A brass mesh cylinder buried in a cast-resin bushing must be reached electrically from outside. This terminal makes the connection, and also holds the cylinder in the mould while resin is injected. Radii are from the cylinder's axis.

- Inner end: seats on the cylinder's outside, radius 25.4, and is soldered there. Nothing may reach into the bore, which faces a live rod.
- Outer end: flush with a flat in the resin at radius 34.5. The flat is 12 mm long and 11.8 mm wide, and must surround the terminal.
- Takes an M4 x 6 screw with a lug and washer under its head; the same thread takes the mould's holding screw.
- Resin at about 3 bar must not enter the thread from the inner end.
- Three go into each bushing, 60,000 a year.

At 60,000 a year a round part suits bar turning, and free-cutting brass C360 both turns and solders well.

The two radii fix the length at 9.1 mm on the axis. The foot is then milled hollow to a radius of 25.4 mm, so that it follows the cylinder's round, with its edges 0.3 mm lower than its centre and nothing in the bore.

A diameter of 8 mm leaves 2 mm of wall round the M4 thread, or 1.7 mm under the knurl, and a margin of resin on the flat. The thread is 5.5 mm deep. With a lug and a washer of 0.8 mm each, a 6 mm screw reaches 4.4 mm into it, so a bottoming tap must cut it. The drill goes to 7.6 mm, plus its point, which leaves a closed floor of 0.9 mm against the resin. A countersink of 4.4 mm starts the screw, and a 0.3 mm chamfer breaks the outer rim.

With a smooth side, only the solder and the resin's bond would keep the terminal from turning when the screw is tightened, and a terminal that turns tears its solder. The side therefore has a straight knurl of 0.8 mm pitch, 0.3 mm deep, from 2 to 7 mm above the foot's centre, for the resin to grip.

CAD program (CadQuery, mm):

```python
"""Screen terminal, for the mesh cylinder (the screen).

The origin is the centre of the foot, at radius 25.4 from the cylinder's axis; z points outward and x runs along the cylinder.
"""

import math
import cadquery as cq

BARREL_D = 70
DRILL_POINT = 140
SCREEN_BORE = 50
SCREEN_T = 0.4
SCREEN_R = SCREEN_BORE / 2 + SCREEN_T
FLAT_DEPTH = 0.5
TERMINAL_D, TERMINAL_LENGTH, TERMINAL_CHAMFER = 8, BARREL_D / 2 - FLAT_DEPTH - SCREEN_R, 0.3
TERMINAL_KNURL = (2, 7)  # takes the screw's torque into the resin
KNURL_PITCH, KNURL_DEPTH = 0.8, 0.3
TERMINAL_HOLE = (4, 0.7, 5.5, 3.3, 7.6, 4.4)  # for an M4 x 6 screw with lug and washer
SADDLE_DEPTH = SCREEN_R - math.sqrt(SCREEN_R ** 2 - (TERMINAL_D / 2) ** 2)  # the foot is hollowed to the screen's round


def point_length(drill):
    return drill / 2 / math.tan(math.radians(DRILL_POINT / 2))


def tapped_hole(mouth, thread, pitch, depth, drill, drill_depth, countersink):
    """The room of a blind tapped hole that starts on the plane mouth and runs against its normal."""
    hole = (
        cq.Workplane("XZ")
        .polyline([(0, 0), (0, -drill_depth - point_length(drill)), (drill / 2, -drill_depth), (drill / 2, -depth),
                   (thread / 2, -depth), (thread / 2, (thread - countersink) / 2), (countersink / 2, 0)])
        .close()
        .revolve(360, (0, 0, 0), (0, 1, 0))
    )
    return cq.Workplane(obj=hole.val().moved(mouth.location))


saddle = (
    cq.Workplane("YZ")
    .center(0, -SCREEN_R)
    .circle(SCREEN_R)
    .extrude(TERMINAL_D, both=True)
)

# The grooves of the straight knurl, each cut by one corner of a square bar
knurl = (
    cq.Workplane("XY")
    .workplane(offset=TERMINAL_KNURL[0])
    .polarArray(TERMINAL_D / 2, 0, 360, round(math.pi * TERMINAL_D / KNURL_PITCH))
    .polygon(4, 2 * KNURL_DEPTH)
    .extrude(TERMINAL_KNURL[1] - TERMINAL_KNURL[0])
)

terminal = (
    cq.Workplane("XY")
    .workplane(offset=-2 * SADDLE_DEPTH)
    .circle(TERMINAL_D / 2)
    .extrude(TERMINAL_LENGTH + 2 * SADDLE_DEPTH)
    .faces(">Z")
    .edges()
    .chamfer(TERMINAL_CHAMFER)
    .cut(saddle)
    .cut(knurl)
    .cut(tapped_hole(cq.Plane.XY(origin=(0, 0, TERMINAL_LENGTH)), *TERMINAL_HOLE))
)

result = terminal
```
